The front cover of a transformer cabinet is a 1.5 mm steel sheet with live cable lugs behind it. Someone may lean on it. Design the member that keeps the sheet from bowing in; two are fitted across the inside, one above the lug screws and one below.

1. The cover rests on side flanges whose inner edges are 686 mm apart. The member must pass between them.
2. Push: 450 N by hand, anywhere on the cover.
3. The lug screws come within 26 mm of the cover, and 20 mm must remain under the push.
4. At the members' own heights, live parts start 47 mm behind the cover. Keep 25 mm from them.
5. Nothing may stand out from the cover's painted face.
6. Quantity: 1,200 a year.

Depth gives stiffness, and there are 22 mm to use. A hat section 16 mm high takes most of it and leaves 31 mm to live metal.

It is bent from 1.5 mm DC01, the cover's own thickness, which suits spot welding. The crown is 40 mm wide, and two 18 mm brims give the electrodes room. At 680 mm long it clears each side flange by 3 mm.

With the strip of cover under it, the section has a second moment of about 11,900 mm⁴. If one hat took the whole 450 N at mid-span, it would bend 450 × 686³ / (48 × 210,000 × 11,900) = 1.2 mm. The sheet between the two hats gives some more, so the total must be tested.

The part in OpenSCAD (millimetres):

```openscad
// Panel stiffener. A hat section that keeps the front panel off the lugs when it is leaned on. Origin: its middle, on the panel's inner face.

$fn = 96;

COVER_T = 1.5;
STIFFENER_L = 680;
STIFFENER_W = 76;
STIFFENER_CROWN = 40;
STIFFENER_H = 16;

brim = STIFFENER_W / 2;
wall = (STIFFENER_CROWN - COVER_T) / 2;
low = COVER_T / 2;
high = STIFFENER_H - COVER_T / 2;

function unit(v) = v / norm(v);
function left(v) = [-v.y, v.x];

// The arc round a right-angled corner p, from direction u to direction v,
// at a distance to the left of a middle line of radius r.
function bend(p, u, v, r, distance) =
    let (
        centre = p + (v - u) * r,
        turn = sign(u.x * v.y - u.y * v.x),
        arc_r = r - turn * distance,
        steps = $fn / 4
    )
    [for (i = [0 : steps])
        let (a = 90 * i / steps)
        centre + arc_r * (u * sin(a) - v * cos(a))];

// One face of the sheet, at a distance to the left of its middle line.
function sheet_side(middle, r, distance) =
    let (
        last = len(middle) - 1,
        dirs = [for (i = [0 : last - 1]) unit(middle[i + 1] - middle[i])]
    )
    concat(
        [middle[0] + distance * left(dirs[0])],
        [for (i = [1 : last - 1])
            each bend(middle[i], dirs[i - 1], dirs[i], r, distance)],
        [middle[last] + distance * left(dirs[last - 1])]
    );

// The section of a bent sheet or bar, from the corners of its middle line and its inside radius.
module bent_section(middle, thickness, radius) {
    r = radius + thickness / 2;
    one = sheet_side(middle, r, thickness / 2);
    other = sheet_side(middle, r, -thickness / 2);
    polygon(concat(one, [for (i = [len(other) - 1 : -1 : 0]) other[i]]));
}

// A flat bar bent along the (y, z) corners of its middle line.
module make_bar(middle, width, thickness, radius) {
    rotate([90, 0, 90])
        linear_extrude(height = width, center = true)
            bent_section(middle, thickness, radius);
}

make_bar(
    [[low, -brim], [low, -wall], [high, -wall], [high, wall], [low, wall], [low, brim]],
    STIFFENER_L, COVER_T, COVER_T
);
```
